Please design the pin that carries one planet gear in a small gearbox. Take the inner face of the rear carrier plate as zero. The plate is 3 mm thick; the front carrier flange starts at 12.2 mm and is 7 mm thick. Both have a 6 mm reamed hole for the pin, countersunk to 6.6 mm on the inner face.

Between them sit an 11 mm wide planet and two 0.5 mm washers, and 0.2 mm of end play must remain. The planet's needles run directly on the pin at 8 mm diameter, at up to 2,370 rpm. Peak load is 330 N across the pin, 115 N in steady running.

Nothing may stand out of either carrier part. The plate has no other support, so the pins must also fix its distance. The space is greased for life. We need 9,000 a year.

The needles have no inner ring, so the pin is a bearing race. I use 100Cr6, turned, hardened through and ground.

The middle is 8 mm across and 12.2 mm long. That is the planet, two washers and 0.2 mm of play. Each end steps down to 6.03 mm, a 0.03 mm press in the carrier holes. The two shoulders stop flange and plate, so pressing to a hard stop sets the end play without measuring.

Stress doesn't set the size. The plate hangs on the pins alone and turns with them, so the flange carries the whole load. Even with no help from the plate, 330 × 12.2/2 = 2,013 N·mm at the front shoulder gives 94 MPa in the 6.03 mm end, which is little for hardened 100Cr6.

The front end is 6.5 mm long and stops 0.5 mm below the flange's far face. The rear end is 2.9 mm long and stays 0.1 mm inside the plate. Chamfers of 0.5 mm in front and 0.3 mm behind start the presses.

The part in CadQuery (millimetres):

```python
"""Planet pin. Its rear shoulder lies at z = 0."""

import cadquery as cq

LEAD_IN = 0.5  # chamfer on the pin's front end
PRESS = 0.03  # interference of a press fit
PLANET_W, PLANET_PLAY = 11, 0.1
SHIM_T = 0.5
PIN_D = 8
PIN_SEAT_D = 6
PIN_FRONT_L = 6.5
PIN_L = PLANET_W + 2 * (PLANET_PLAY + SHIM_T)  # between the shoulders that flange and plate stop on
PLATE_T = 3

end, back, front = PIN_SEAT_D + PRESS, 0.1 - PLATE_T, PIN_L + PIN_FRONT_L

seats = (
    cq.Workplane("XY", origin=(0, 0, back))
    .circle(end / 2)
    .extrude(front - back)
    .faces("<Z").edges().chamfer(0.3)
    .faces(">Z").edges().chamfer(LEAD_IN)
)
pin = (
    cq.Workplane("XY")
    .circle(PIN_D / 2)
    .extrude(PIN_L)
    .faces("<Z").edges().chamfer(0.3)
    .union(seats)
)

result = pin
```
